Under each of a contactor's ten terminal screws, a plate presses one or two wires of up to 2.7 mm diameter onto a flat strip with about 1,700 N; 3,000,000 are needed a year. The M3.5 screw has a 5.8 mm head and, below it, a neck 2.8 mm in diameter and 1 mm long, where the plate must stay captive, rise 3.6 mm with the screw and rock on unequal wires, but not turn. Measured from the screw's axis, the lane's walls stand 4.55 mm to each side and close in to 4.05 mm over the last 1.5 mm above the strip, there is 4.5 mm of room each way along the wire, and a guard in front has a 6.3 mm hole that the plate must not enter.

Three million small plates a year call for stamping, and DC01 steel is soft enough to arch and stake. It is 1 mm thick and zinc-plated.

The plate is 8.4 mm across the lane and 6.6 mm along the wire. Corner to corner it measures over 10 mm, so walls 9.1 mm apart keep it from turning. Its short side is still wider than the guard's 6.3 mm hole, which keeps plate and screw in.

Both sides slope down by 15° and end 0.4 mm below the flat middle. The slope starts 2.45 mm from the axis. A 2.7 mm wire beside the thread has its middle at 3.1 mm, so the slope pushes it toward the screw.

The hole is pierced at 3.6 mm to pass the thread, then staked to 3.2 mm. That is smaller than the thread and looser than the neck. The staked edge is 0.5 mm thick in a 1 mm neck, and this play lets the plate rock.

The part in CadQuery (millimetres):

```python
"""Clamp washer. An arched clamp plate that the lane's walls keep from turning. It is captive in the screw's neck, so it lifts and can rock."""

from math import cos, radians, sin, tan
import cadquery as cq

WASHER_W, WASHER_L, WASHER_T, WASHER_R, WASHER_DROP, WASHER_BEND = 8.4, 6.6, 1, 0.5, 0.4, 15
WASHER_HOLE, WASHER_EYE, WASHER_COIN = 3.6, 3.2, 4  # as pierced; as staked; the staking punch
WASHER_FOOT = WASHER_W / 2 - WASHER_T * sin(radians(WASHER_BEND))
WASHER_KNEE = WASHER_FOOT - WASHER_DROP / tan(radians(WASHER_BEND))


def mirrored(half):
    return half + [(-u, v) for u, v in reversed(half)]


def washer_face(up):
    """Knee and edge of the washer's section, up above its underside."""
    a = radians(WASHER_BEND)
    return [(WASHER_KNEE + up * tan(a / 2), up),
            (WASHER_FOOT + up * sin(a), up * cos(a) - WASHER_DROP)]


staked = True

part = (
    cq.Workplane("XZ")
    .polyline(mirrored(washer_face(WASHER_T) + washer_face(0)[::-1]))
    .close()
    .extrude(WASHER_L / 2, both=True)
)
# the bends, round over the top and hollow beneath
part = part.edges("|Y").edges(">Z").fillet(3 * WASHER_T)
part = part.edges("|Y").filter(lambda e: abs(e.Center().z) < 0.001).fillet(2 * WASHER_T)
part = part.edges().filter(
    lambda e: abs(e.Center().x) > WASHER_FOOT + 0.1 and e.Length() < 2 * WASHER_T
).fillet(WASHER_R)

part = part.cut(cq.Workplane("XY").circle((WASHER_EYE if staked else WASHER_HOLE) / 2).extrude(WASHER_T))
if staked:
    part = part.cut(cq.Workplane("XY").circle(WASHER_COIN / 2).extrude(WASHER_T / 2))

result = part
```
